The rear skirt of a pavement robot is a thin plastic wall with nothing behind it. Two of these parts back it up, so that a knock goes into the chassis.

Heights are from the ground, depths from the rear face of the chassis's tail tube.
- The tail tube is 30 mm square steel with 3 mm corners and lies across the robot. Its underside is at 337 mm.
- The skirt's inner face is 42 mm behind the tube's rear face, 115 mm to each side of the centreline. It is upright above 188 mm and curves forward below that.
- The skirt must stay free to come off backward.
- A hand hole in the skirt has a frame reaching 90 mm from the centreline; leave it open.
- Load: 200 N forward, anywhere on the upright part.
- 100 pieces a year, outdoors.

Since the push comes from behind, I stand a plate on edge in line with it: 5 mm S235, laser-cut, welded under the tail tube and coated with the chassis. It has no screw, so the skirt just pulls away.

The rear edge runs upright from about 195 to 246 mm, where the skirt is straight too, and stays 1 mm clear of it. A light touch then doesn't load the stay, and a knock closes the gap.

The worst push is at the lower end, 147 mm below the tube: 200 x 147 = 29,400 N mm. At the root 24 mm of the edge lies on the tube's flat, and 5 x 24²/6 = 480 mm³ gives 61 MPa. The plate tapers to 15 mm at its foot, where the bending fades out. Sideways it is weak, but nothing pushes it that way.

The model, in build123d:

```python
"""Tail stay. Hangs under the tail tube, 1 mm clear of the rear skirt; x runs back, y up from the ground. The tube's rear face is at x = 370."""

import math
from build123d import *

TUBE = 30
DECK_Z = 367
RAIL_LOW = DECK_Z - TUBE
TAIL_TUBE_Y = 355
STAY_T = 5
TAIL_STAY_X = 115
MID, CORNER_X, CORNER_Y, CORNER_R, END_BOW, SIDE_BOW = -15, 158, 326, 100, 6, 3
WALL = 3


def sin(angle):
    return math.sin(math.radians(angle))


def cos(angle):
    return math.cos(math.radians(angle))


def prism(sketch, z0, z1, mode=Mode.ADD, plane=Plane.XY):
    extrude(plane.offset(z0) * sketch, z1 - z0, dir=plane.z_dir, mode=mode)


def outline(points):
    """A polygon; a third number rounds that corner."""
    with BuildSketch() as s:
        with BuildLine():
            Polyline(*[p[:2] for p in points], close=True)
        make_face()
        for p in points:
            if len(p) > 2:
                fillet(s.vertices().sort_by_distance((*p[:2], 0))[0], p[2])
    return s.sketch


END_R, SIDE_R = CORNER_X / sin(END_BOW), CORNER_Y / sin(SIDE_BOW)


def skin_at(heading, d=0):
    """The place of the outline that faces that way."""
    h = min(abs(heading), 180 - abs(heading))
    x, y = CORNER_X, CORNER_Y
    if h < END_BOW:
        x, y = END_R * sin(h), y + END_R * (cos(h) - cos(END_BOW))
    if h > 90 - SIDE_BOW:
        x, y = x + SIDE_R * (sin(h) - cos(SIDE_BOW)), SIDE_R * cos(h)
    return math.copysign(x + (CORNER_R + d) * sin(h), heading), MID - math.copysign(y + (CORNER_R + d) * cos(h), 90 - abs(heading))


def nose_heading(x, d=0):
    return math.degrees(math.asin(x / (END_R + CORNER_R + d)))


skirt = round(skin_at(180 - nose_heading(TAIL_STAY_X), -WALL - 1)[1], 1)
with BuildPart() as p:
    prism(outline([(TAIL_TUBE_Y - 12, RAIL_LOW), (TAIL_TUBE_Y + 20, RAIL_LOW), (skirt, 250, 20), (skirt, 190, 5), (skirt - 15, 190, 5)]), 0, STAY_T)

result = p.part
```
